Spray tank for a drone, 150 a year. Datum: centre of its four hangers, level with their undersides; x to the nose, z up.

- Hold 10 litres plus air space. Leave at most 0.5 litre at 10 degrees of tilt.
- M4 hangers at (±72, ±176.5).
- A battery carrier, x from -76 to 63 and 197 mm wide, takes its pack from the tail. Underside at z = -60.5; M4 at x = -59.25 and 44.75, y = ±80.
- A pump carrier under the floor takes four M4 at (-84, -20), (-84, 44), (64, -62) and (64, 44), measured along the floor from under the datum.
- Screwed-on parts stand 2 mm off the tank.
- Permanent fittings: filler, 49.8 mm spigot and 78 mm flange, beyond y = 167; outlet, 24.8 and 48 mm.
- Legs leave 213 mm of width near the top and 231 mm at z = -175. Ends within y = ±330. A deck lies at z = 22.5. Under it the legs' 16 mm top tubes cross at y = ±148, their undersides at z = 6.5.
- Carries a 4.2 kg battery and 1 kg of pump gear; landing triples all loads.
- Farm chemicals, sun.

A hollow, closed shape with a deep recess, at 150 a year, suits rotational moulding: the shell mould is cheap. HDPE resists the chemicals and takes welded fittings; it must be a UV-stabilised grade, as sun makes the plain one brittle. The wall is an even 3 mm.

The body is 468 mm long and 226 mm wide at the floor, narrowing by 4 degrees a side to release from the mould and follow the legs. Edges are rounded so that powder coats them evenly. It holds about 10.9 litres by estimate.

The battery's well is 212 mm wide and open to the tail. A hollow wall at its nose end joins the two heads, so air isn't trapped. The floor falls to a sump with the outlet, at 11 degrees along its length.

Twelve blind moulded pockets take heat-set inserts, so no screw pierces the wall. In a hard landing the hangers carry about 125 N each on average. A flat roof would sag under that, so a moulded flute brings each side wall up to its hanger at the long end. At the other end the end wall stands close by.

CAD program (build123d, mm):

```python
"""Tank. z = 0 is the ground, 506.5 mm below the brief's datum; x and y are the brief's."""

from functools import cache
from math import cos, radians, sin, tan
from build123d import *

BOTTOM_Z = 529
LEG_D = 16
HOOP_Y, HOOP_Z = 148, BOTTOM_Z - LEG_D / 2
SADDLE_X = 72
SADDLE_DROP = 14.5
HANGER_Y = 28.5
NUT_D = 5.9
NUT_POCKET = 10
NUT_FLANGE = (9, 2)
TANK_FLOOR, TANK_TOP, TANK_WALL = 331, HOOP_Z - SADDLE_DROP - NUT_FLANGE[1], 3
TANK_HALF, TANK_TAPER, TANK_DRAFT, TANK_EDGE, TANK_BLEND, TANK_SHOULDER, TANK_CROWN = 113, 4, 1.5, 8, 7, 18, 1000
TANK_NEAR, TANK_FAR, CHINE_RISE = -198, 270, 12  # long enough for 10 L and a tenth more of air
RIDGE_HALF, RIDGE_TOP, RIDGE_BACK, RIDGE_R = 50, 522, -161, 14
OUTLET_AT, SUMP_Z, SUMP_HALF, FLOOR_SLOPE = (60, -125), 319, 27, 11  # the floor falls to the outlet from all sides
RAMP_Y, RAMP_TOP = 110, 448
FLUTE_D, FLUTE_L, FLUTE_LEAN = 36, 110, 15  # a flute brings each side wall up to its far hanger, which the flat roof alone wouldn't carry
WELL_Z, WELL_HALF, WELL_END, WELL_R, WELL_DRAFT = 444, 106, 68, 12, 3  # the battery's well, open to the tail
NECK_AT = (25, 215)
NECK_HOLE = 50
OUTLET_HOLE = 25
BATTERY = (148, 190, 65)
BATTERY_X = -16.5
TRAY_MOUTH = -76
TRAY_NUTS = (52, 80)
PAD_T = 4
TRAY_END = BATTERY_X + BATTERY[0] / 2 + PAD_T
TRAY_X = (TRAY_MOUTH + TRAY_END) / 2
PUMP_PLATE_NUTS = [(-84, -20), (64, -62), (-84, 44), (64, 44)]
UP = (Align.CENTER, Align.CENTER, Align.MIN)


def four(x, y):
    return [(i * x, j * y) for i in (-1, 1) for j in (-1, 1)]


def outline(corners):
    """A polygon; a third number rounds that corner."""
    with BuildSketch() as sketch:
        Polygon(*[c[:2] for c in corners], align=None)
        for x, y, radius in (c for c in corners if len(c) == 3):
            fillet(sketch.vertices().sort_by_distance((x, y, 0))[0], radius)
    return sketch.sketch


def spun(corners, mode=Mode.ADD, at=Plane.XY):
    """Revolves (radius, height) corners about the plane's normal."""
    revolve(at * (Plane.XZ * outline(corners)), Axis(at.origin, at.z_dir), mode=mode)


def rod(d, start, end, mode=Mode.ADD):
    way = Vector(end) - Vector(start)
    add(Solid.make_cylinder(d / 2, way.length, Plane(start, z_dir=way)), mode=mode)


def bore(d, start, end):
    rod(d, start, end, Mode.SUBTRACT)


def floor_z(y):
    return SUMP_Z + (y - OUTLET_AT[1] - SUMP_HALF) * tan(radians(FLOOR_SLOPE))


def tank_half(z):
    return TANK_HALF - (z - TANK_FLOOR) * tan(radians(TANK_TAPER))


def tank_profiles():
    """From the front and from the side, both TANK_EDGE under the skin."""
    (x, y), top, chine, before, above = OUTLET_AT, tank_half(TANK_TOP), TANK_FLOOR + CHINE_RISE, TANK_NEAR - 10, RIDGE_TOP + 20
    front = [(-top, TANK_TOP, TANK_SHOULDER), (-TANK_HALF, TANK_FLOOR), (x - SUMP_HALF, SUMP_Z), (x + SUMP_HALF, SUMP_Z), (tank_half(chine), chine), (top, TANK_TOP, TANK_SHOULDER)]
    side = [(before, TANK_FLOOR + 2.5), (y - SUMP_HALF, SUMP_Z), (y + SUMP_HALF, SUMP_Z), (RAMP_Y, floor_z(RAMP_Y), 40), (TANK_FAR, RAMP_TOP, 25),
            (TANK_FAR - (above - RAMP_TOP) * tan(radians(TANK_DRAFT)), above), (before, above)]
    return [offset(outline(corners), -TANK_EDGE, kind=Kind.INTERSECTION, mode=Mode.PRIVATE) for corners in (front, side)]


@cache
def tank_core():
    """The tank's form, TANK_EDGE under its skin, drafted to leave its mould along z. The hollow wall ahead of the battery lets the air out of the near head."""
    (front, side), deck, reach, hollow = tank_profiles(), TANK_TOP - TANK_EDGE, 2 * TANK_FAR, TANK_EDGE + TANK_BLEND
    high, well_h = RIDGE_TOP - SUMP_Z, RIDGE_TOP - WELL_Z
    flare = TANK_EDGE + well_h * tan(radians(WELL_DRAFT))
    flute_x = SADDLE_X + NUT_FLANGE[0] / 2 + FLUTE_D / 2 / cos(radians(FLUTE_LEAN))
    crown = lambda z: TANK_CROWN - TANK_EDGE - (z - TANK_FLOOR) * tan(radians(TANK_DRAFT))
    with BuildPart() as well:
        with BuildSketch(-Plane.XY.offset(RIDGE_TOP - TANK_EDGE)), Locations((WELL_END + flare, 0)):
            RectangleRounded(3 * TANK_HALF, 2 * (WELL_HALF + flare), WELL_R + flare, align=(Align.MAX, Align.CENTER))
        extrude(amount=well_h, taper=WELL_DRAFT)
        fillet(well.edges().group_by(Axis.Z)[0], hollow)
    with BuildPart() as core:
        extrude(Plane.XZ * front, amount=reach, both=True)
        with BuildSketch(Plane.XY.offset(deck)), Locations((0, RIDGE_BACK - TANK_EDGE)):
            RectangleRounded(2 * (RIDGE_HALF - TANK_EDGE), 2 * RIDGE_HALF, RIDGE_R - TANK_EDGE, align=(Align.CENTER, Align.MAX))
        extrude(amount=RIDGE_TOP - TANK_TOP, taper=TANK_TAPER)
        fillet(core.faces().filter_by(Plane.XY).sort_by()[-2].inner_wires()[0].edges(), hollow)
        extrude(Plane.YZ * side, amount=TANK_HALF, both=True, mode=Mode.INTERSECT)
        with Locations((0, TANK_NEAR + TANK_CROWN, SUMP_Z)):
            Cone(crown(SUMP_Z), crown(RIDGE_TOP), high, rotation=(0, 0, 90), align=UP, mode=Mode.INTERSECT)
        add(well.part, mode=Mode.SUBTRACT)
        for hand in (-1, 1):
            at, down = Vector(hand * flute_x, HOOP_Y + HANGER_Y, deck), Vector(hand * sin(radians(FLUTE_LEAN)), 0, -cos(radians(FLUTE_LEAN)))
            bore(FLUTE_D, at - down * FLUTE_D, at + down * FLUTE_L)
    return core.part


BED = Pos(0, 0, floor_z(0)) * Rot(FLOOR_SLOPE, 0, 0)
WELL_NUTS = [(TRAY_X + x, y) for x, y in four(*TRAY_NUTS)]
TANK_NUTS = [  # z points out of the tank
    *[Pos(x, y, TANK_TOP) for x, y in four(SADDLE_X, HOOP_Y + HANGER_Y)],
    *[Pos(x, y, WELL_Z) for x, y in WELL_NUTS],
    *[BED * Pos(x, y) * Rot(180, 0, 0) for x, y in PUMP_PLATE_NUTS],
]
TANK_HOLES = [(OUTLET_HOLE, (*OUTLET_AT, SUMP_Z), (0, 0, 1)), (NECK_HOLE, (*NECK_AT, TANK_TOP), (0, 0, -1))]  # diameter, place, way in


@cache
def tank_body(depth):
    """What lies deeper than that under the moulded skin, with a blind pocket round each insert."""
    body, corner = offset(tank_core(), TANK_EDGE - depth), (NUT_D / 2 + depth, -NUT_POCKET - depth)
    with BuildPart() as solid:
        add(body)
        for place in TANK_NUTS:
            spun([(0, 0), (0, corner[1]), (*corner, depth) if depth else corner, (corner[0], 0)], Mode.SUBTRACT, Plane(place))
    return solid.part


skin, room = tank_body(0), tank_body(TANK_WALL)
with BuildPart() as tank:
    add(skin)
    add(room, mode=Mode.SUBTRACT)
    for d, at, way in TANK_HOLES:
        bore(d, Vector(at) - Vector(way), Vector(at) + Vector(way) * (TANK_WALL + 1))

result = tank.part
```
